Please close the front of a machine's stand with a plain panel. It carries nothing but the odd knock.

Heights are from the top of the steel floor plate, and widths from the centreline. The legs' inner faces are at ±193 mm, and the tray above has its underside at 691 mm. Behind the panel run two cross rails, 12 mm thick, with their front faces in one plane. They have M6 through threads at ±165 mm, at heights of 86 and 666 mm. The legs reach 38 mm in front of that plane.

Two levelling feet have M10 studs at ±175 mm, with their axes 2 mm in front of the rails' plane. The studs end 2 mm below the floor plate's top in use, and come up by as much as 20 mm when the machine is to roll.

Screw heads are to be hidden by our push-in caps, 14 mm across and 5 mm high. Clean room at 20 °C, splashes of water; 200 a year.

The panel only covers, so 10 mm polypropylene plate will do. It doesn't rust, and a router cuts outline, holes and wells from one face without a mould.

It is 385 mm wide and 690.5 mm high. That leaves 0.5 mm at each leg and under the tray while it stands on the floor plate. Lying on the rails, it stays 28 mm behind the legs' front faces.

The feet's studs rise within the panel's thickness, up to 18 mm above the floor plate. Each lower corner therefore has a notch 30 mm wide and 25 mm high, with a 6 mm radius inside.

Four 6.6 mm holes meet the rails' threads. Their wells are 14 mm across and 7.5 mm deep, so a 1.6 mm washer and the 5 mm cap end 0.9 mm below the surface. The 2.5 mm left under the washer lets an M6 × 16 screw reach 11.9 mm into the 12 mm rail.

The model, in CadQuery:

```python
"""Stand front panel, lying on its back: y runs up from the floor plate's top, and z out from the rails.

STAND_TOP, RAIL_Z and SKIN_SCREW_Z count from the ground, 94 mm below the floor plate's top.
"""

import cadquery as cq

CLEAR = {3: 3.4, 4: 4.5, 5: 5.5, 6: 6.6, 8: 9}
PLUG_D = 14
WIDTH = 410
HALF = WIDTH / 2
SEAM = 0.5
STAND_TOP = 785
CASTOR_H = 82
FLOOR_T = 12
FLOOR_TOP = CASTOR_H + FLOOR_T
BAR_W, BAR_T = 50, 12
RAIL_Z = STAND_TOP - BAR_W / 2
SKIN_T = 10
SKIN_WELL = 7.5
SKIN_SCREW_Z = (180, 683)
APRON_SCREW_Y = 165
APRON_SCREWS = [(s * APRON_SCREW_Y, z) for z in (RAIL_Z, SKIN_SCREW_Z[0]) for s in (-1, 1)]
FOOT_NOTCH, FOOT_NOTCH_R = (30, 25), 6  # in the front panel's lower corners: the feet wind up into them for rolling

half = HALF - BAR_T - SEAM
notches = (
    cq.Workplane("XY")
    .pushPoints([(-half, 0), (half, 0)])
    .rect(2 * FOOT_NOTCH[0], 2 * FOOT_NOTCH[1])
    .extrude(SKIN_T)
    .edges("|Z")
    .fillet(FOOT_NOTCH_R)
)
panel = (
    cq.Workplane("XY")
    .box(2 * half, STAND_TOP - FLOOR_TOP - SEAM, SKIN_T, centered=(True, False, False))
    .cut(notches)
    # Screw holes, with wells for the caps in the upper face
    .faces(">Z")
    .workplane(origin=(0, 0, SKIN_T))
    .pushPoints([(y, z - FLOOR_TOP) for y, z in APRON_SCREWS])
    .cboreHole(CLEAR[6], PLUG_D, SKIN_WELL)
)

result = panel
```
